A robot's lift carriage runs between two welded legs, on one guide rail each. The gap between the legs varies a little from robot to robot. This part makes up the difference behind the guide blocks on one side.

- Guide block: flat steel back, 62 x 48 mm, four M6 threads on a 35 mm square.
- Behind it: a flat steel plate with matching clearance holes. The screws pass through the plate and this part.
- Nominal gap to fill: 3 mm, to be matched at assembly.
- Each block passes about 5 kN sideways into the carriage, across this joint.
- The joint must not settle, or the guides lose their alignment.
- Two a robot, 24 a year, plus spares in other thicknesses.

What matters is that the joint stays as it was set. The shim is therefore plain S235 sheet, 3 mm nominal, blackened and not painted: a coat of paint would creep under the screws and let them go slack.

It covers the block's whole back, 62 x 48 mm, so the block is supported right to its edges and the pressure stays low. Four 6.6 mm holes lie on the 35 mm square.

The side load crosses by friction. Four M6 screws at about 10 kN each, with a coefficient of 0.15, hold 6 kN against the 5 needed.

Laser cutting suits it well, since the same outline can be cut from any sheet thickness, and the fitter picks the one that fits the measured gap. The corners have a 3 mm radius.

The part in CadQuery (millimetres):

```python
"""Block shim."""

import cadquery as cq

CLEAR = {3: 3.4, 4: 4.5, 5: 5.5, 6: 6.6, 8: 9, 10: 11, 12: 13.5, 16: 17.5, 24: 25}
GUIDES = {35: (34, 29, 8, 12, 80, 100, 112, 48, 10, (62, 82)),
          30: (28, 26, 8, 12, 80, 60, 97, 45, 8, (40, 40)),
          25: (23, 22, 6, 9, 60, 48, 84, 40, 6, (35, 35)),
          20: (20, 17.5, 5, 8.5, 60, 44, 77, 30, 5, (36, 32))}
SHIM_T = 3

size = 25
thickness = SHIM_T

w, length, _, screw, pattern = GUIDES[size][5:]

result = (
    cq.Workplane("XY")
    .box(round(0.74 * length), w, thickness, centered=(True, True, False))
    .edges("|Z")
    .fillet(3)
    .faces(">Z")
    .workplane(origin=(0, 0, thickness))
    .rarray(*pattern, 2, 2)
    .hole(CLEAR[screw])
)
```
